Design the support that holds a plastic deck above the hot end of a press and keeps the heat off it. It also takes the screws of a trim flange lying on the deck.

Datum: the deck's underside, on the press axis.
- A steel top plate, 174 mm from front to rear, has two M5 threads in each of those faces, 60 apart and 74 below the datum.
- The flange's three M5 screws come down on Ø84, the first toward the rear or front face.
- A heated jacket ends 8 mm below the datum; with its wrapping it is 96 across.
- The mould's Ø48 neck must pass up through the support at assembly.

The load is the shell, about 3 kg. 300 a year.

A channel upside down over the top plate does the job in one piece. It is laser-cut from 4 mm galvanised DX51D and bent twice, so it needs no tooling.

4 mm suits both limits: it gives M5 five turns of thread for the flange's screws, and it leaves 4 mm to the jacket below. The legs stand 174 mm apart inside and are 83 mm high, which leaves 9 mm from the side screws' centres to the edge. Their holes are 5.5 mm.

The channel is 100 mm wide, enough for the three threads on Ø84. The 56 mm centre hole lets the 48 mm neck through with 4 mm all round, so the shield does not touch the hot mould. Both bends have the same 4 mm inside radius, and the legs' corners are rounded to 8 mm.

The part in OpenSCAD (millimetres):

```openscad
// Heat shield. A channel that straddles the top plate; z = 0 bears on the deck's underside, and z points down in the press.

$fn = 96;

WALL = 4;
FOOT_H = 21;
DECK_Z = 326;
FLANGE_PCD = 84;
UPPER_L = 50;
PLATE_T = 20;
TOP_SIZE = [148, 174, 16];
TOP_POCKET = [82, 7];

// carries deck and flange, and keeps the heater's warmth off them
SHIELD_W = 100;
SHIELD_T = 4;
SHIELD_HOLE = 56;
SHIELD_PITCH = 60;

BASE_Z = FOOT_H + PLATE_T;
DISC_H = 5.8;
DISC_POCKET = [80.6, 8];
SEAT_FLANGE = [56, 6.4];
CELL_H = 12;
CELL_SEAT = [50.2, 2];
THRUST_H = 4;
DISC_Z = BASE_Z - DISC_POCKET[1];
CELL_Z = DISC_Z + 2 * DISC_H + SEAT_FLANGE[1] - CELL_SEAT[1];
PUNCH_L = 16;
CHAMBER = 55;           // room for loose resin
SERVICE = PUNCH_L + 1;  // lift above the mouth that frees the punch
OVERRUN = 1.5;          // from limit switch to hard stop
WHEEL_W = 15;
COLLAR_T = 4;
NUT_FLANGE = [62, 10];
CROSS_T = 15;
WHEEL_Z = CELL_Z + CELL_H + THRUST_H;
COLLAR_Z = WHEEL_Z + WHEEL_W + COLLAR_T;
STROKE = CHAMBER + UPPER_L + SERVICE + 2 * OVERRUN;
MOULD_FOOT = 8;
MICA_T = 3;
MOULD_Z = COLLAR_Z + STROKE + NUT_FLANGE[1] + CROSS_T;
TOP_Z = MOULD_Z + MOULD_FOOT + MICA_T - TOP_POCKET[1];
SHIELD_SCREW_Z = DECK_Z - WALL - TOP_Z - PLATE_T / 2;
SHIELD_H = SHIELD_SCREW_Z + 9;
CLEAR_5 = 5.5;

t = SHIELD_T;
inside = TOP_SIZE[1] / 2;
eps = 0.01;

function bend(r, a) = [inside - t + r * cos(a), 2 * t + r * sin(a)];

// half of the channel's section, with its bend, mirrored to the other side
module section() {
    step = 360 / $fn;
    half = concat(
        [for (a = [-90 : step : 0]) bend(2 * t, a)],
        [[inside + t, SHIELD_H], [inside, SHIELD_H]],
        [for (a = [0 : -step : -90]) bend(t, a)]
    );
    polygon(concat(
        half,
        [for (i = [len(half) - 1 : -1 : 0]) [-half[i][0], half[i][1]]]
    ));
}

// outline of the walls, with their free corners rounded
module wall_outline() {
    hull() {
        translate([-SHIELD_W / 2, 0])
            square([SHIELD_W, t]);
        for (side = [-1, 1])
            translate([side * (SHIELD_W / 2 - 2 * t), SHIELD_H - 2 * t])
                circle(r = 2 * t);
    }
}

module channel() {
    intersection() {
        rotate([90, 0, 90])
            linear_extrude(height = SHIELD_W, center = true)
                section();
        rotate([90, 0, 0])
            linear_extrude(height = 2 * (inside + t + eps), center = true)
                wall_outline();
    }
}

module centre_hole() {
    translate([0, 0, -eps])
        cylinder(d = SHIELD_HOLE, h = t + 2 * eps);
}

module flange_screws() {
    for (a = [90, 210, 330])
        rotate([0, 0, a])
            translate([FLANGE_PCD / 2, 0, -eps])
                cylinder(d = 5, h = t + 2 * eps);
}

// each screw hole runs through both walls
module shield_screws() {
    for (x = [-SHIELD_PITCH / 2, SHIELD_PITCH / 2])
        translate([x, 0, SHIELD_SCREW_Z])
            rotate([90, 0, 0])
                cylinder(d = CLEAR_5, h = 2 * (inside + t + eps), center = true);
}

difference() {
    channel();
    centre_hole();
    flange_screws();
    shield_screws();
}
```
